- Carries 0.62 N m at stall from a steel wheel to a servo's output wheel.
- Heights in mm from its lower end, which rests on another gear turning on the same pin.
- Pin: hardened steel, Ø2, fixed; this gear is lowered onto it.
- Output wheel: brass, 27 teeth, module 0.6, 20°, shift +0.05, 11.4 away, from 0 to 4, floating up by 0.2. Reduction 2.7:1.
- Steel wheel: bore 4.98, 2.8 thick. It overlaps the output wheel and must stay 0.25 clear of it when this gear drops 0.2.
- A fixed thrust face lies at 7.7.
- A Ø9.6 hub turns 9.0 away on the other side.
- Greased; 50,000 a year.

A reduction of 2.7:1 on 27 teeth leaves ten for the pinion. A profile shift of +0.5 keeps so few teeth from being undercut. The tips come to 7.74 mm, which clears the hub 9 mm away.

Hard-drawn phosphor bronze is stronger than the brass it drives and runs well on a steel pin. The teeth are 4.65 mm long: 4 for the mesh, and the rest lifts the steel wheel clear of the output wheel at the worst ends of their float.

The wheel goes on a knurled stub, Ø5 x 2.95. Bronze can't bite into steel, so the 0.02 mm interference has to drive. The stub stands 0.15 mm above the wheel and takes the thrust. The bore is reamed to 2.02 after pressing, which would otherwise close it, and has a 0.3 mm lead-in where it meets the pin.

The part in FreeCAD (millimetres):

```python
"""Third pinion."""

import math
import FreeCAD as App
import Part
from FreeCAD import Vector


class Mesh:
    def __init__(self, centres, module, pressure_angle, pinion, wheel, shift, backlash, thinning):
        self.centres, self.module, self.pressure_angle = centres, module, pressure_angle
        self.pinion, self.wheel = pinion, wheel
        self.shift, self.backlash, self.thinning = shift, backlash, thinning


class Gear:
    def __init__(self, module, pressure_angle, teeth, shift, thinning, tip_d):
        self.module, self.pressure_angle, self.teeth = module, pressure_angle, teeth
        self.shift, self.thinning, self.tip_d = shift, thinning, tip_d


OUTPUT_CENTRES = 11.4
TIP_CLEARANCE = 0.09  # at the least
MESH_4 = Mesh(OUTPUT_CENTRES, 0.6, 20, 10, 27, 0.5, 0.06, 0.04)
LEAD_IN = 0.3
CLEAR = 0.25
RUNNING_PLAY = 0.02  # each bronze pinion's bore is reamed to size once its wheel is pressed on
CENTRE_PIN_D = 2
STACK_FLOAT, OUTPUT_FLOAT = 0.3, 0.2  # end play on each pin, and of the output
THRUST_GAP = STACK_FLOAT / 3  # under, between and over the two gears on the centre pin
WHEEL_3_T = 2.8
OUTPUT_WHEEL_T = 4
STUB_3_D = 5
STUB_3_L = WHEEL_3_T + 0.15  # its end is the thrust face, and keeps the wheel off the cover
TOOTH_CHAMFER, EDGE_BREAK = 0.15, 0.1
TEETH_FIRST = (EDGE_BREAK, LEAD_IN)
PINION_3_L = OUTPUT_WHEEL_T + OUTPUT_FLOAT + CLEAR + 2 * THRUST_GAP
ORIGIN, UP = Vector(0, 0, 0), Vector(0, 0, 1)


def polar(radius, angle):
    return Vector(radius * math.cos(angle), radius * math.sin(angle), 0)


def involute(angle):
    return math.tan(angle) - angle


def gears_of(mesh):
    """Pinion and wheel. Where the centres are spread or the teeth are fine, the tips are turned down to keep their clearance."""
    angle, teeth = math.radians(mesh.pressure_angle), mesh.pinion + mesh.wheel
    working = math.acos(mesh.module * teeth / 2 * math.cos(angle) / mesh.centres)
    shifts = teeth * (involute(working) - involute(angle)) / (2 * math.tan(angle))
    trim = shifts - (mesh.centres / mesh.module - teeth / 2) + max(TIP_CLEARANCE / mesh.module - 0.25, 0)
    return [Gear(mesh.module, mesh.pressure_angle, count, round(shift, 3), round(thinning, 3), round(mesh.module * (count + 2 + 2 * (shift - trim)), 2))
            for count, shift, thinning in ((mesh.pinion, mesh.shift, mesh.thinning), (mesh.wheel, shifts - mesh.shift, mesh.backlash - mesh.thinning))]


def pinion_of(mesh):
    return gears_of(mesh)[0]


def gear_outline(gear):
    """Involute spur teeth, the first one on +x. The hob's root fillets are left out"""
    angle = math.radians(gear.pressure_angle)
    pitch, tip = gear.module * gear.teeth / 2, gear.tip_d / 2
    base, root = pitch * math.cos(angle), pitch - (1.25 - gear.shift) * gear.module
    thickness = gear.module * (math.pi / 2 + 2 * gear.shift * math.tan(angle)) - gear.thinning

    def half(radius):
        return thickness / (2 * pitch) + involute(angle) - involute(math.acos(min(base / radius, 1)))

    def side_edges(side):
        """One side of a tooth, from the root to the tip."""
        edges = []
        if root < base:
            edges.append(Part.LineSegment(polar(root, side * half(base)), polar(base, side * half(base))).toShape())
        curve = Part.BSplineCurve()
        curve.interpolate([polar(r, side * half(r)) for r in flank])
        return edges + [curve.toShape()]

    foot = max(base, root)
    flank = [foot + (tip - foot) * share for share in (0, 0.05, 0.15, 0.4, 0.7, 1)]
    step = 2 * math.pi / gear.teeth
    tip_arc = Part.Arc(*[polar(tip, side * half(tip)) for side in (-1, 0, 1)]).toShape()
    root_arc = Part.Arc(*[polar(root, a) for a in (half(foot), step / 2, step - half(foot))]).toShape()
    tooth = side_edges(-1) + [tip_arc] + side_edges(1)[::-1] + [root_arc]
    edges = [edge.rotated(ORIGIN, UP, math.degrees(k * step)) for k in range(gear.teeth) for edge in tooth]
    return Part.Face(Part.Wire(edges))


def turned(points):
    """The half section of a turned piece, from (diameter, height) corners."""
    # drawn on +y, so that the seam of the turned faces falls in a gap between two teeth
    corners = [Vector(0, d / 2, z) for d, z in points]
    return Part.Face(Part.makePolygon(corners + corners[:1]))


def cut_teeth(outline, tip, width):
    """What the hob or cutter takes from a blank: all that lies outside the teeth."""
    return Part.makeCylinder(tip / 2 + 1, width).cut(outline.extrude(UP * width))


def spur_gear(blank, gear, width):
    piece = turned(blank).revolve(ORIGIN, UP, 360)
    return piece.cut(cut_teeth(gear_outline(gear), gear.tip_d, width))


def bore_corners(d, length, upper=LEAD_IN, lower=0):
    """A through bore with its chamfers, from top to bottom."""
    foot = [(d, lower), (d + 2 * lower, 0)] if lower else [(d, 0)]
    return [(d + 2 * upper, length), (d, length - upper)] + foot


def rim(d, length, lower, upper):
    """A cylinder with its chamfers, from bottom to top."""
    foot = [(d - 2 * lower, 0), (d, lower)] if lower else [(d, 0)]
    return foot + [(d, length - upper), (d - 2 * upper, length)]


def pinion_outside(mesh, length, stub_d, stub_l):
    """The free end of the teeth is chamfered, to slide into mesh."""
    top = length + stub_l
    stub = [(stub_d, length), (stub_d, top - EDGE_BREAK), (stub_d - 2 * EDGE_BREAK, top)]
    return rim(pinion_of(mesh).tip_d, length, LEAD_IN, TOOTH_CHAMFER) + stub


mesh = MESH_4
length = PINION_3_L
stub_d = STUB_3_D
stub_l = STUB_3_L
pin_d = CENTRE_PIN_D
chamfers = TEETH_FIRST
play = RUNNING_PLAY

blank = pinion_outside(mesh, length, stub_d, stub_l) + bore_corners(pin_d + play, length + stub_l, *chamfers)

result = spur_gear(blank, pinion_of(mesh), length)
Part.show(result)
```
